A plastic connector flange is screwed to a flat aluminium wall. This part keeps water out of the joint. Sizes are in mm; z = 0 is the flange's mounting face and z rises into the flange.

- Groove in the flange: 4.2 wide, 2.5 deep, centre line 50.2 × 32.4 with R7 corners. At each corner it opens into a pocket that reaches x ±30.2, y ±18.3, with R2.3 corners.
- In each pocket a 2.6 hole at x ±27.85, y ±16 runs from the groove's floor to the flange's far side at z = 4.5. Its entry is coned by 0.45.
- The flange must seat fully on the wall, yet may later stand off by up to 0.18.
- IP67, −40 to 125 °C.
- The part must stay on the flange in transport, before mounting, and go on without glue.
- 200,000 a year.

The flange has to close on the wall, so the section must fit inside the groove when squeezed. Silicone keeps its spring from −40 to 125 °C but hardly changes volume. A 3.8 mm wide web with two lips on each face has about 8.7 mm² of section for a groove of 10.5 mm², and the valleys give the lips room.

Free height is 3.4 mm, 0.9 mm proud of the face. Seated, the squeeze is 0.9 / 3.4 = 26%; with 0.18 mm of stand-off it is still 21%.

Four ears carry 2.5 mm pegs with 3.4 mm conical heads, which hold behind the 2.6 mm holes. Each peg has a blind 1.3 mm bore for a fitting pin, which stretches it and carries the head through. The ear's web stops 0.9 mm short of the groove's floor, so the head can be pushed past its seat.

It is moulded in liquid silicone, parted at the web so that no flash crosses a lip. Lip tips are 0.3 mm wide.

CAD program (FreeCAD, mm):

```python
"""Seal."""

import math

import FreeCAD as App
import Part
from FreeCAD import Vector

DRAFT = 0.55
SIDES = (1, -1)
FLANGE_H = 4.5
PEG_X = 27.85
PEG_Y = 16
GROOVE_L, GROOVE_W, GROOVE_R, GROOVE_B, GROOVE_H = 50.2, 32.4, 7, 4.2, 2.5  # seal groove, on its centre line
EAR_ROOT_Y, EAR_TIP_X, EAR_R = 9.6, 31.6, 2.3
SEAL_B, SEAL_WEB, SEAL_PROUD = 3.8, (0.4, 1.6), 0.9  # free; the wall squeezes it by 26%
SEAL_LIP, SEAL_TIP, SEAL_PITCH = 1.6, 0.3, 1.8
PEG_D, HEAD_D, HEAD_RIM, HEAD_TIP, HEAD_TOP = 2.5, 3.4, 0.8, 1.4, 7.1
PUSH_D, PUSH_TOP = 1.3, 5.8  # blind bore for the fitting pin, which stretches the peg and carries its head through the flange
PEGS = [(i * PEG_X, j * PEG_Y) for j in SIDES for i in SIDES]


def both_sides(edge):
    """The outline that has this right-hand edge and its mirror image."""
    return [*edge, *[(-x, y) for x, y in reversed(edge)]]


def round_polygon(points, radius):
    points = [Vector(x, y, 0) for x, y in points]
    corners = []
    for i, p in enumerate(points):
        back = (points[i - 1] - p).normalize()
        ahead = (points[(i + 1) % len(points)] - p).normalize()
        half = back.getAngle(ahead) / 2
        setback = radius / math.tan(half)
        middle = p + (back + ahead).normalize() * (radius / math.sin(half) - radius)
        corners.append((p + back * setback, middle, p + ahead * setback))
    edges = []
    for i, corner in enumerate(corners):
        edges.append(Part.Arc(*corner).toShape())
        edges.append(Part.LineSegment(corner[2], corners[(i + 1) % len(corners)][0]).toShape())
    return Part.Wire(edges)


low, high = SEAL_WEB
x, y = (GROOVE_L + GROOVE_B) / 2, (GROOVE_W + GROOVE_B) / 2

# the ear stands clear of the groove's floor, so the head can be pushed past its seat
rim_top = FLANGE_H + HEAD_RIM
peg = Part.makeCylinder(PEG_D / 2, FLANGE_H - high, Vector(0, 0, high)).multiFuse([
    Part.makeCylinder(HEAD_D / 2, HEAD_RIM, Vector(0, 0, FLANGE_H)),
    Part.makeCone(HEAD_D / 2, HEAD_TIP / 2, HEAD_TOP - rim_top, Vector(0, 0, rim_top)),
]).removeSplitter()

# the groove with its four ears, less the play
opening_x, opening_y = (GROOVE_L - SEAL_B) / 2, (GROOVE_W - SEAL_B) / 2
opening = Part.Face(
    round_polygon(both_sides([(opening_x, -opening_y), (opening_x, opening_y)]), GROOVE_R - SEAL_B / 2)
).extrude(Vector(0, 0, high - low))
outline = Part.Face(
    round_polygon(both_sides([(EAR_TIP_X, -y), (x, -EAR_ROOT_Y), (x, EAR_ROOT_Y), (EAR_TIP_X, y)]), EAR_R)
).makeOffset2D(-(GROOVE_B - SEAL_B) / 2)
part = outline.extrude(Vector(0, 0, high - low)).cut(opening).translated(Vector(0, 0, low))

centre = round_polygon(both_sides([(GROOVE_L / 2, j * GROOVE_W / 2) for j in (-1, 1)]), GROOVE_R)
for side in SIDES:  # two lips toward the wall, two toward the groove's floor
    lip_x = (GROOVE_L + side * SEAL_PITCH) / 2
    section = [
        Vector(lip_x + u, 0, z)
        for u, z in both_sides([(SEAL_TIP / 2, -SEAL_PROUD), (SEAL_LIP / 2, low), (SEAL_LIP / 2, high),
                                (SEAL_TIP / 2, GROOVE_H)])
    ]
    lip = centre.makePipeShell([Part.makePolygon(section + section[:1])], True, False)
    part = part.fuse(lip)

part = part.multiFuse([peg.translated(Vector(px, py, 0)) for px, py in PEGS]).removeSplitter()

bore_h = PUSH_TOP - low
bore_tip = PUSH_D / 2 - bore_h * math.tan(math.radians(DRAFT))
for px, py in PEGS:
    part = part.cut(Part.makeCone(PUSH_D / 2, bore_tip, bore_h, Vector(px, py, low)))

result = part.removeSplitter()
Part.show(result)
```
